Two neighbouring rotors of a toy quadcopter need a removable cover that keeps walls and a lightly laid hand (about 1 N) off the blades. Taking x forward, y left and z up from the ground at the craft's centre, the shafts stand at (±61.5, 61.5), the blades sweep a 50 mm radius and reach z 31.9; round each shaft runs an octagonal polypropylene ring with its outer face 57.0 mm from the shaft, a 0.8 mm outer wall ending at z 16, and a ledge out to 58.4 with its top at z 17.6, which stops at y 13 beside the fuselage and is notched 12.7 mm wide at z 16, widening upward, in the middle of the flats at -45°, 45° and 135° (mirrored on the rear ring), with a lug beside the notch at -45°, on the fuselage's side, whose inner face stands 58.6 mm from the shaft, whose top is at z 19.8 and which keeps the cover's open end from spreading, while a bridge with its top at z 23 joins the rings from y 54 to 84. Everything must stay within 135 mm of the centre in x and y and below z 50, in dry or damp rooms at 0 to 40 °C; the yearly need is 100,000.

The blades need air, so the cover is a cage of thin bars: over each rotor, hoops of 78 and 20.4 mm joined by eight ribs, 1.2 wide and 1.7 deep. The web's underside is at z 43.45, 11.5 mm above the blades.

Five oval legs carry each web down to a hoop on the ledge, two to a 1.1 mm saddle over the bridge. The eighth rib, toward the craft's middle, has neither below it and so no leg; there 1 N may just reach the blades if the web is 4 mm lower, with a gap of 7.5 mm. The uprights of the legs on the saddle are a third longer than under that lower web, 15.7 mm against 11.7, so even if all the give lay in them, 1 N would press the web down by about 10 mm, which leaves over 1 mm of the gap. Its top, at z 45.2, stays below 50. The saddle ties both cages together and has a thumb recess.

Six tabs drop into the notches, and their 0.8 mm barbs hook under the ring's wall with 0.2 mm of play. Nylon could swell 0.7 % in damp air, or 0.7 mm at the tabs at x 102, and let go. Polypropylene, like the rings, hardly takes up water.

It is injection moulded. Nothing lies straight above the barbs, so the upper mould half reaches down to form them without slides.

CAD program (CadQuery, mm):

```python
"""Guard."""

import math
import cadquery as cq

MOTOR_XY = 61.5  # the four shafts stand on a square of 123
RING_IN, RING_OUT = 52.5, 57.0
RING_TOP = 23.0
LEDGE_LOW = 16.0
LEDGE_TOP = 17.6
LEDGE_END_Y = 13.0  # ledge and hoop stop short of the fuselage
RING_CORNERS = [-67.5 + 45 * k for k in range(6)]  # from the fuselage round to the bridge
WING_END = 54.0
PLAY = 0.2  # between the barbs and the ring's wall above them
HOOP_IN, HOOP_OUT, HOOP_TOP = 57.2, 58.5, 19.4
CAGE_Z, CAGE_R, EYE_R = 44.3, 39.0, 10.2  # so high that 1 N on the rib without a leg stays off the blades
BAR_W, BAR_H, BAR_EDGE_R, NODE_R = 1.2, 1.7, 0.45, 1.2
LEG_W, LEG_H, LEG_R, KNEE_Z, LEG_LEAN = 1.3, 1.6, 14.0, 39.8, 4.0  # oval, and deeper the way it bends
LEG_FOOT_R = HOOP_IN + 0.2
SADDLE_X, SADDLE_T = 5.0, 1.1
BRIDGE_LEG_Y, NOSE_LEG_Y = 55.5, 15.0  # the two legs that don't stand on a corner
OVAL_Y, OVAL, OVAL_DEPTH = 69.5, (7.4, 19.0), 0.45  # the thumb recess in the saddle
GROOVE_Y, GROOVE = 81.0, (8.0, 0.8, 0.25)  # across the saddle's outer end
TAB_ANGLES = [-45, 45, 135]
TAB_W, TAB_TIP_W, TAB_LOW = 15.0, 11.5, 15.0
BARB = 0.8
MOTOR_CENTRE = cq.Vector(MOTOR_XY, MOTOR_XY, 0)


def polar(radius, angle, z=0.0):
    return cq.Vector(radius * math.cos(math.radians(angle)), radius * math.sin(math.radians(angle)), z)


def both_sides(half):
    """A closed outline from its half, given as (across, up)."""
    return [*half, *[(-u, v) for u, v in reversed(half)]]


def lofted(outlines):
    wires = [cq.Wire.makePolygon(points, close=True) for points in outlines]
    return cq.Workplane(obj=cq.Solid.makeLoft(wires, True))


def octagon_run(section):
    """A section carried along the flats of the front left ring, mitred at its corners."""
    return lofted([[MOTOR_CENTRE + polar(a / math.cos(math.radians(22.5)), angle, z) for a, z in section]
                   for angle in RING_CORNERS])


def corner_y(across_flats):
    """y of the corner at which a ring ends on its bridge."""
    return MOTOR_XY + across_flats * math.tan(math.radians(22.5))


SADDLE_TOP = RING_TOP + SADDLE_T
HOOP_MID = (LEDGE_TOP + HOOP_TOP) / 2


def cage_leg(k):
    """A leg of the front left cage, from the middle hoop down."""
    lean = math.tan(math.radians(LEG_LEAN))
    angle = -22.5 + 45 * k
    node = MOTOR_CENTRE + polar(CAGE_R, angle)
    foot, foot_z = MOTOR_CENTRE + polar(LEG_FOOT_R / math.cos(math.radians(22.5)), angle), HOOP_TOP
    if k == 5:
        foot, foot_z = cq.Vector(SADDLE_X, BRIDGE_LEG_Y, 0), SADDLE_TOP
    if k == 7:
        foot = cq.Vector(NOSE_LEG_Y + LEG_FOOT_R * math.sqrt(2), NOSE_LEG_Y, 0)
    way = (foot - node).normalized()

    # the centre line, rounded at the knee
    top = node + cq.Vector(0, 0, CAGE_Z)
    knee, end = [foot + way * (lean * (foot_z - z)) + cq.Vector(0, 0, z) for z in (KNEE_Z, LEDGE_TOP)]
    out, down = (knee - top).normalized(), (end - knee).normalized()
    setback = LEG_R * math.tan(out.getAngle(down) / 2)
    bend_start, bend_end = knee - out * setback, knee + down * setback
    path = cq.Wire.assembleEdges([
        cq.Edge.makeLine(top, bend_start),
        cq.Edge.makeTangentArc(bend_start, out, bend_end),
        cq.Edge.makeLine(bend_end, end),
    ])

    leg = (
        cq.Workplane(cq.Plane(origin=top, xDir=out.cross(cq.Vector(0, 0, 1)), normal=out))
        .ellipse(LEG_W / 2, LEG_H / 2)
        .sweep(path, transition="transformed")
    )
    low = RING_TOP + 0.3 if k in (4, 5) else HOOP_TOP - 0.9
    return leg.cut(cq.Workplane().box(300, 300, 2 * low))


def cage_top():
    """The flat web over a rotor: two hoops and eight ribs with blended nodes."""
    plane = cq.Workplane("XY", origin=(0, 0, CAGE_Z - BAR_H / 2))
    web = plane.circle(CAGE_R + BAR_W / 2).circle(EYE_R - BAR_W / 2).extrude(BAR_H)

    # one field between two ribs
    r_in, r_out = EYE_R + BAR_W / 2, CAGE_R - BAR_W / 2
    inner, outer = [polar(r, 22.5 - math.degrees(math.asin(BAR_W / 2 / r))) for r in (r_in, r_out)]
    outline = (
        cq.Workplane()
        .moveTo(inner.x, -inner.y)
        .lineTo(outer.x, -outer.y)
        .threePointArc((r_out, 0), (outer.x, outer.y))
        .lineTo(inner.x, inner.y)
        .threePointArc((r_in, 0), (inner.x, -inner.y))
        .close()
    )
    field = plane.placeSketch(cq.Sketch().face(outline.val()).vertices().fillet(NODE_R)).extrude(BAR_H)
    for k in range(8):
        web = web.cut(field.rotate((0, 0, 0), (0, 0, 1), 45 * k))

    return web.faces("|Z").edges().fillet(BAR_EDGE_R).translate(MOTOR_CENTRE)


def snap_tab(angle):
    """Hangs from the hoop into a notch of the ledge; its barb hooks under the ring's outer wall."""
    barb_top = LEDGE_LOW - PLAY
    section = [(HOOP_IN - 0.1, TAB_LOW), (RING_OUT - BARB, barb_top - 0.2), (RING_OUT - BARB, barb_top), (HOOP_IN - 0.1, barb_top), (HOOP_IN, HOOP_TOP),
               (HOOP_OUT + 0.05, HOOP_TOP), (HOOP_OUT + 0.15, HOOP_MID), (HOOP_OUT + 0.05, TAB_LOW)]
    bar = (
        cq.Workplane(cq.Plane(origin=MOTOR_CENTRE, xDir=polar(1, angle), normal=polar(1, angle - 90)))
        .polyline(section)
        .close()
        .extrude(TAB_W, both=True)
    )
    outline = (
        cq.Workplane(cq.Plane(origin=MOTOR_CENTRE + polar(RING_IN, angle), xDir=polar(1, angle + 90), normal=polar(1, angle)))
        .polyline(both_sides([(TAB_TIP_W / 2, TAB_LOW), (TAB_W / 2, HOOP_TOP)]))
        .close()
        .extrude(HOOP_OUT + 1 - RING_IN)
    )
    return bar.intersect(outline)


def make_guard():
    cage = octagon_run([(HOOP_IN, LEDGE_TOP), (HOOP_OUT, LEDGE_TOP), (HOOP_OUT, HOOP_TOP - 0.5), (HOOP_OUT - 0.3, HOOP_TOP), (HOOP_IN, HOOP_TOP)])
    cage = cage.cut(cq.Workplane().box(300, 2 * LEDGE_END_Y, 100))
    for angle in TAB_ANGLES:
        cage = cage.union(snap_tab(angle))
    cage = cage.union(cage_top())
    for k in (0, 1, 2, 3, 4, 5, 7):  # the rib toward the craft's middle has no leg
        cage = cage.union(cage_leg(k))

    near, far = corner_y(HOOP_IN), corner_y(HOOP_OUT)
    # the saddle over the bridge, and the wall that ties it to both hoops
    saddle = (
        cq.Workplane("XY", origin=(-SADDLE_X, WING_END + 0.2, RING_TOP))
        .box(2 * SADDLE_X, far - WING_END - 0.2, SADDLE_T, centered=False)
    )
    corner = MOTOR_XY - HOOP_IN
    wall = lofted([[(x, y - lean, z) for x, y in both_sides([(corner, near + 0.1), (SADDLE_X, near + 0.7), (SADDLE_X, far + 0.6)])]
                   for lean, z in ((0, LEDGE_TOP), (0.15, SADDLE_TOP))])
    guard = cage.union(cage.mirror("YZ")).union(saddle).union(wall)

    oval = (
        cq.Workplane("XY", origin=(0, OVAL_Y, SADDLE_TOP))
        .placeSketch(cq.Sketch().rect(*OVAL).vertices().fillet(3))
        .extrude(-OVAL_DEPTH, taper=30)
    )
    groove = (
        cq.Workplane("XY", origin=(0, GROOVE_Y, SADDLE_TOP))
        .rect(*GROOVE[:2])
        .extrude(-GROOVE[2], taper=30)
    )
    return guard.cut(oval).cut(groove)


result = make_guard()
```
